Hot gas from a circuit breaker's arc chamber must pass this part on its way out, while the live strap right behind it stays shielded from the steel arc plates in front. It stands in a slot 1.25 mm wide across the gas path. With heights from the breaker's back, the slot starts at 7.5 mm and is 20.5 mm wide there; above 41 mm it narrows to 17 mm and ends at 56.5 mm. The strap is 16 mm wide, reaches up to 21 mm and all but touches the part. The plates end about 1 mm in front, between 14 and 37 mm. There is one screen to a pole and three poles, so 600,000 a year.

The screen is a flat board held by its slot, so it can be die cut from 0.8 mm vulcanised fibre. Fibre insulates and chars under an arc instead of melting, and the die is cheap even for 600,000 a year.

The lower part is blind up to 27 mm, 6 mm above the strap's top, so the arc plates do not face the strap through a hole.

Gas passes above that, through four 5 mm holes and one of 9 mm, 142 mm² in all. The holes break up the flow and cool it, and the largest sits in the narrow upper part of the path.

Webs between holes are at least 3 mm, which a steel-rule die can cut and the board can bear. The outline follows the slot with a little play: 20.2 mm wide below, 16.6 mm above, and 0.3 mm short of the top, so it drops in from the front and the closed case keeps it there.

The part in CadQuery (millimetres):

```python
"""Vent screen."""

import cadquery as cq

CEILING = 56.5
LAP = 41
FLUE = 8.7
SCREEN_Z = 7.5
BOARD_T = 0.8


def both_halves(corners):
    return corners + [(-x, z) for x, z in reversed(corners)]


SCREEN_OUTLINE = both_halves([(10.1, SCREEN_Z), (10.1, LAP - 0.2), (FLUE - 0.4, LAP - 0.2), (FLUE - 0.4, CEILING - 0.3)])

result = (
    cq.Workplane("XZ")
    .polyline(SCREEN_OUTLINE)
    .close()
    .pushPoints([(x, z) for x in (-4, 4) for z in (29.5, 37.5)])
    .circle(5 / 2)
    .pushPoints([(0, 48)])
    .circle(9 / 2)
    .extrude(BOARD_T / 2, both=True)
)
```
